A robot arm of about 42 kg stands on a short pedestal, and this piece joins the pedestal's two plates. The foot plate is 12 mm thick, 200 by 290, with M12 anchors at X ±70, Y ±120 from the centre; the top plate is 24 mm thick and 200 square, and its upper face must lie 215 mm above the floor. On the rear face, 111 mm above the floor, a cable clamp needs two M5 threads, at Y 0 and Y 72. The arm tilts the pedestal with up to 230 N m, which may move a tool 1 m away by no more than 0.05 mm, and a crash can twist it with 2.9 kN m; 100 are needed a year, for indoor workshops.

The two plates leave 215 − 12 − 24 = 179 mm for this piece. I use square hollow section in S235: it welds well, its flat rear face takes the clamp, and it only has to be sawn to length and tapped.

At 180 mm square it leaves a 10 mm ledge on the top plate for a weld all round, and its sides stay well inside the anchors at Y ±120. Stiffness is no trouble with a 5 mm wall: 230,000 × 179 / (210,000 × 1.79 × 10⁷) is 0.000011 rad, or 0.011 mm at 1 m. The crash twist gives 2.9 × 10⁶ / (2 × 175² × 5) = 9.5 MPa.

The wall also gives an M5 thread six turns, so the clamp needs no nuts inside a closed tube. The two holes go through the rear wall only, 99 mm above the tube's lower end. Paint follows after welding.

The part in CadQuery (millimetres):

```python
"""Pedestal tube. Z = 0 is its lower end, 12 above the floor; the rear face looks toward +X."""

import cadquery as cq

PEDESTAL_H = 215
PEDESTAL_TUBE, PEDESTAL_WALL, PEDESTAL_R = 180, 5, 10
TOP_PLATE_T = 24
FOOT_PLATE_T = 12
TUBE_LENGTH = PEDESTAL_H - TOP_PLATE_T - FOOT_PLATE_T
CLAMP_Y, CLAMP_Z = 36, PEDESTAL_H - 104
CLAMP_HOLE_Y = 36

CLAMP_AT = cq.Workplane("YZ", origin=(PEDESTAL_TUBE / 2, CLAMP_Y, CLAMP_Z - FOOT_PLATE_T))
CLAMP_SCREWS = [(-CLAMP_HOLE_Y, 0), (CLAMP_HOLE_Y, 0)]


def rounded_bar(width, radius):
    return cq.Workplane("XY").rect(width, width).extrude(TUBE_LENGTH).edges("|Z").fillet(radius)


tube = (
    rounded_bar(PEDESTAL_TUBE, PEDESTAL_R)
    .cut(rounded_bar(PEDESTAL_TUBE - 2 * PEDESTAL_WALL, PEDESTAL_R - PEDESTAL_WALL))
    .copyWorkplane(CLAMP_AT)
    .pushPoints(CLAMP_SCREWS)
    .hole(5, PEDESTAL_WALL + 1)
)

result = tube
```
